- A roller that carries a sliding bar sits on a stud, and the stud's height must be set finely before it is locked. This block holds the M8 jack screw that pushes the stud up.
- Datum: a point on the upright face of a 19 mm aluminium plate, straight below the stud. Two M6 threads lie 16 mm to each side of it.
- The stud's collar is 40 mm across. Its underside is 48 mm above the datum, and it stands 76 mm out from the plate.
- The stud moves about 1 mm up or down.
- Load: up to 1.4 kN straight down through the jack screw.
- Free room: 70 mm out from the plate, and 45 mm below the datum for the screw's head and locknut. At half of the places two M8 screw heads, 13 mm across and 8 mm high, stand on the plate within it: 13.5 mm to one side of the datum, 22.5 mm above and below it.
- Oil mist. 240 a year.

A thread in steel that stands close to the plate is what this job needs. I saw the block from flat S235 bar, 50 wide, 20 high and 30 mm deep, then drill and tap it. Zinc plating protects it from rust. Aluminium would be lighter, but the jack thread is turned under load.

The M8 thread runs upward through the full 20 mm, 18 mm out from the plate. There it meets the stud's collar well inside its length, and 8 mm of steel remain in front of the thread.

Two 6.6 mm holes, 32 mm apart, take long M6 screws through the block's depth, one on each side of the jack screw. The load tips the block about its lower edge, 10 mm below the screws: 1,400 × 18 / 10 = 2,520 N, or 1,260 N a screw. A tightened M6 holds that easily.

The model, in FreeCAD:

```python
"""Jack block. The origin is the datum on the plate; Z points out from the plate, and Y points up."""

import FreeCAD as App
import Part
from FreeCAD import Vector

CLEAR = {3: 3.4, 4: 4.5, 5: 5.5, 6: 6.6, 8: 9, 10: 11, 12: 13.5, 16: 17.5, 20: 22}  # ISO 273
FRONT = Vector(0, -1, 0)


def grid(xs, ys):
    return [(x, y) for x in xs for y in ys]


def pair(spacing, middle=0):
    return (middle - spacing / 2, middle + spacing / 2)


JACK = (50, 20, 30)
JACK_OUT = 18
JACK_SCREWS = grid(pair(32), (0,))


def holes(diameter, points, thickness):
    """Holes through a plate that lies on Z = 0; a thread is drawn at its major diameter."""
    return [Part.makeCylinder(diameter / 2, thickness, Vector(x, y, 0)) for x, y in points]


width, height, depth = JACK
jack = Part.makeBox(width, height, depth, Vector(-width / 2, -height / 2, 0))
jack = jack.cut(holes(CLEAR[6], JACK_SCREWS, depth))
jack = jack.cut(Part.makeCylinder(8 / 2, 2 * height, Vector(0, height, JACK_OUT), FRONT))

result = jack
Part.show(result)
```
